Inside a pool robot, water leaves a basket through its mesh sides and must reach the pump without drawing from the flooded hull around. This part encloses that path.

- Datum: x from the middle, y forward, z from the ground, mm.
- Basket: 206 x 128 at z 167, centred on y -91, narrowing downward by 2.5° a side. It lifts out upward.
- Pump tube: axis x 0, y 17; its 82 mm flange and four feet lie at z 166.8, above posts that end at z 164.6 at x ±34, y -11 and 45.
- What lies below, rear to front: a shelf at z 61 (y -201 to -172.5; within x ±110 a lip stands on it from y -175 forward, up to z 66), a step at z 33 to y -100, the floor at z 23 to y -25, then ribs at z 142.5 along x ±120.7 to y 0, and round x ±86 to y 60.
- Chassis ribs stand at x ±119.4: up to z 38 from y -140 to -50, then sloping up to z 128 from y -30 to -13, where they close the way to the bulkhead under the motor unit.
- Suction: up to 0.05 bar.
- 20,000 a year.

It is a box without a floor: the neighbours' tops are its floor, so its lower edge steps from z 61 to 33, 23 and 142.5 to land on each of them.

- Injection moulded in ABS. It is out of the sun, and a stiff, cheap plastic is enough.
- The wall is 2.2. The roof therefore fills the space between the pump tube's feet and the posts, and the tube's four screws hold the hood as well.
- Each long side sees up to about 115 N inward (0.005 x 177 x 130). The chassis ribs stand just inside and back its foot and its front end. The panel between, about 146 x 127, still bows in by about 3 (hinged edges, ABS of 2200 MPa: 0.0052 x 0.005 x 127^4 / 2220). That does no harm, as the basket is 20 away there.
- The basket's opening has 0.4 of clearance and a collar 6 deep, which makes the gap a long, narrow leak. A rubber seal would drag each time the basket is lifted.
- A 78 mm hole under the pump tube leaves its rounded mouth free.
- The sides lean 0.7° for the mould.

CAD program (CadQuery, mm):

```python
"""Suction hood. Encloses the clean side of the basket and leads it to the pump, which so draws through the inlet and not through the hull's seams."""

import math
import cadquery as cq

WALL = 2.5
BODY_WALL = 3
COVE_R = 1.5
CLEAR = {2.9: 3.4, 3.5: 4.1, 4.2: 4.8}  # clearance hole
FLOOR_Z = 20
DRAIN = (126, -169, -103, 30)  # recess for the drain plate: half width, y, y, ceiling
DRAIN_WALL_Y = -175.5
DRAIN_WALL_Z = 58.5
UNIT = (123, -9, 132, 6)  # inside of the housing at its floor: half width, y, y, corner radius
UNIT_FLANGE = 15
UNIT_RIB_Z = 142.5
PUMP_Y = 17
TOWER_Z = 166.8
TOWER_FEET = [(x, y) for x in (34, -34) for y in (28, -28)]
HOOD_X, HOOD_REAR_Y, HOOD_STEP_Y, HOOD_NOSE, HOOD_WALL, HOOD_HOLE_D = 121.5, -176.2, 1, (87, 61), 2.2, 78  # the suction hood's roof, on which the tower stands
BASKET = (104, -156, -26, 25)
BASKET_RIM_Z = 193.5
BASKET_DRAFT = 2.5


def tan(degrees):
    return math.tan(math.radians(degrees))


def rect(u0, u1, v0, v1, r=0):
    return [(u0, v0, r), (u1, v0, r), (u1, v1, r), (u0, v1, r)]


def both(half):
    """A symmetric outline from its right half."""
    return [*half, *((-p[0], *p[1:]) for p in reversed(half) if p[0])]


def outline(h, corners, grow=0):
    """A wire at height h: square corners (x, y, radius), counterclockwise, offset outward by grow."""
    flat = [cq.Vector(x, y) for x, y, _ in corners]
    wire = cq.Workplane("XY", origin=(0, 0, h))
    for k, corner in enumerate(corners):
        into = (flat[k] - flat[k - 1]).normalized()
        out = (flat[(k + 1) % len(flat)] - flat[k]).normalized()
        turn = into.cross(out).z
        p = flat[k] + (into - out) * (grow * turn)
        r = max(corner[2] + grow * turn, 0.3)
        start, middle, end = p - into * r, p + (out - into) * (r * (1 - math.sqrt(0.5))), p + out * r
        wire = wire.lineTo(start.x, start.y) if k else wire.moveTo(start.x, start.y)
        wire = wire.threePointArc((middle.x, middle.y), (end.x, end.y))
    return wire.close().val()


def stack(corners, levels):
    """A ruled loft of one outline through levels (h, grow)."""
    return cq.Workplane(obj=cq.Solid.makeLoft([outline(h, corners, grow) for h, grow in levels], True))


def frame(size):
    """A symmetric rounded rectangle from half width, y, y and radius."""
    return rect(-size[0], size[0], *size[1:])


def basket_wall(gap):
    """The upper part of the basket, with a gap round it."""
    return stack(frame(BASKET), [(z, gap + (z - BASKET_RIM_Z) * tan(BASKET_DRAFT)) for z in (TOWER_Z - 6, 200)])


def hood_body(inset=0):
    plan = both([(HOOD_X, HOOD_REAR_Y, 10), (HOOD_X, HOOD_STEP_Y, 4), (HOOD_NOSE[0], HOOD_STEP_Y, 2), (*HOOD_NOSE, 4)])
    top = TOWER_Z - inset
    body = stack(plan, [(10, (top - 10) * tan(0.7) - inset), (top, -inset)])
    return body.faces(">Z").edges().fillet(1.5 * HOOD_WALL - inset)


def hood_foot():
    """What the hood stands on, without a gap: drain wall, drain recess, floor, and the ribs on the motor unit's cover."""
    wall, recess, floor, unit = DRAIN_WALL_Z + WALL, DRAIN[3] + BODY_WALL, FLOOR_Z + BODY_WALL, UNIT_RIB_Z
    rear, step, front = DRAIN_WALL_Y + BODY_WALL - 0.1, DRAIN[2] + BODY_WALL + 0.2, UNIT[1] - UNIT_FLANGE - 0.9
    return (
        cq.Workplane("YZ")
        .polyline([(-250, -50), (-250, wall), (rear, wall), (rear + 1.5, recess), (step, recess), (step + 0.6, floor), (front - 6.5, floor), (front, unit), (150, unit), (150, -50)])
        .close()
        .extrude(200, both=True)
        .edges(cq.selectors.NearestToPointSelector((0, step, recess)))
        .fillet(2 * COVE_R)
        .edges(cq.selectors.NearestToPointSelector((0, step + 0.6, floor)))
        .fillet(COVE_R)
    )


def hood_hollow():
    collar, roof = basket_wall(2.4), TOWER_Z - HOOD_WALL  # round the basket
    return (
        hood_body(HOOD_WALL)
        .cut(collar)
        .edges(cq.selectors.BoxSelector((-110, -160, roof - 0.1), (110, -20, roof + 0.1)))
        .fillet(HOOD_WALL / 2)
    )


def hood_holes():
    r = HOOD_HOLE_D / 2
    pump = cq.Solid.makeCone(r - 4 * tan(1), r, 4, cq.Vector(0, PUMP_Y, TOWER_Z - 3), cq.Vector(0, 0, 1))
    feet = (
        cq.Workplane("XY", origin=(0, PUMP_Y, TOWER_Z - 3))
        .pushPoints(TOWER_FEET)
        .circle(CLEAR[3.5] / 2)
        .extrude(4)
    )
    return [basket_wall(0.4), cq.Workplane(obj=pump), feet]


hood = hood_body().cut(hood_hollow()).cut(hood_foot())
for hole in hood_holes():
    hood = hood.cut(hole)

result = hood
```
